- Job: the deck of a cleanroom rack shelf. It carries eight boxes, 40 kg in all, each on two flat runners.
- It lies in a welded frame with a clear opening of 1,150 × 575 mm. Its top must be level with the frame so that boxes slide out.
- Four cross flats, 3 mm thick, support it at 175 and 525 mm either side of the middle. Each has seven pads, 8 mm long, at 75 mm pitch from the centreline.
- The last 10 mm of each flat lies lower, with its top 12.5 mm below deck level.
- Filtered air falls through the room. At least a fifth of the deck must be open.
- Liquid must rinse through everywhere, edges included.
- 800 a year, with no dedicated press tools.

Sheet of 1.5 mm 304 spans the 350 mm between supports with an estimated 2 mm of dip at most. A turret punch perforates it with a standard 10 mm tool.

The holes form two interleaved grids of 25 mm pitch, 1,914 in all, which opens 23% of the deck. The webs are at least 7.7 mm. Both support spacings are multiples of the pitch, so every pad falls on solid metal between holes, where it can be welded.

The pan measures 1,144 × 569 mm. That leaves 3 mm open all round, which rinses through and takes up errors in the folds and frame.

The edges fold down to 12 mm deep. They stiffen the rim and stop 0.5 mm above the flats' low ends, a gap that the weld fills. About 14 mm of plain sheet keeps the holes out of the bends, and the corners are relieved so that the folds don't collide.

CAD program (FreeCAD, mm):

```python
"""Shelf. Perforated pan, top at z = 0. Its edges are folded down and stand clear of the rails."""

import FreeCAD as App
import Part
from FreeCAD import Vector
from math import sqrt

LENGTH = 1200
DEPTH = 625
TUBE = 25
SPAN_X, SPAN_Y = LENGTH - 2 * TUBE, DEPTH - 2 * TUBE
SHEET, BEND_R, SHELF_FLANGE, RELIEF = 1.5, 1.5, 12, 1  # gauge and folded edges
SHELF_GAP = 3  # open all round the pan: it rinses through and takes up the tolerances of folds and frame
SHELF_X, SHELF_Y = SPAN_X - 2 * SHELF_GAP, SPAN_Y - 2 * SHELF_GAP
DECK_X, DECK_Y = SHELF_X - 2 * (SHEET + BEND_R), SHELF_Y - 2 * (SHEET + BEND_R)
PERF_D, PERF_PITCH, PERF_COLUMNS, PERF_ROWS = 10, 25, 45, 22  # with a second grid between these holes


def grid(columns, rows):
    return [Vector((i - (columns - 1) / 2) * PERF_PITCH, (j - (rows - 1) / 2) * PERF_PITCH, 0)
            for i in range(columns) for j in range(rows)]


def folded_edge(reach, width):
    x, y, z = reach / 2, RELIEF - width / 2, -SHEET - BEND_R
    outer = BEND_R + SHEET
    a = Vector(x, y, 0)
    b = Vector(x + outer, y, z)
    c = Vector(x + outer, y, -SHELF_FLANGE)
    d = Vector(x + BEND_R, y, -SHELF_FLANGE)
    e = Vector(x + BEND_R, y, z)
    f = Vector(x, y, -SHEET)
    outer_mid = Vector(x + outer / sqrt(2), y, z + outer / sqrt(2))
    inner_mid = Vector(x + BEND_R / sqrt(2), y, z + BEND_R / sqrt(2))
    profile = Part.Wire([
        Part.Arc(a, outer_mid, b).toShape(),
        Part.LineSegment(b, c).toShape(),
        Part.LineSegment(c, d).toShape(),
        Part.LineSegment(d, e).toShape(),
        Part.Arc(e, inner_mid, f).toShape(),
        Part.LineSegment(f, a).toShape(),
    ])
    return Part.Face(profile).extrude(Vector(0, width - 2 * RELIEF, 0))


holes = grid(PERF_COLUMNS, PERF_ROWS) + grid(PERF_COLUMNS - 1, PERF_ROWS - 1)
x, y = DECK_X / 2, DECK_Y / 2
xi, yi = x - RELIEF, y - RELIEF
outline = Part.makePolygon([Vector(*p) for p in (
    (x, -yi), (x, yi), (xi, yi), (xi, y), (-xi, y), (-xi, yi),
    (-x, yi), (-x, -yi), (-xi, -yi), (-xi, -y), (xi, -y), (xi, -yi), (x, -yi))])
circles = [Part.Wire(Part.makeCircle(PERF_D / 2, at)) for at in holes]
deck = Part.makeFace([outline] + circles, "Part::FaceMakerBullseye").extrude(Vector(0, 0, -SHEET))

flanges = []
for turn, reach, width in zip((0, 90, 180, 270), (DECK_X, DECK_Y) * 2, (DECK_Y, DECK_X) * 2):
    flanges.append(folded_edge(reach, width).rotated(Vector(0, 0, 0), Vector(0, 0, 1), turn))

result = deck.multiFuse(flanges).removeSplitter()
Part.show(result)
```
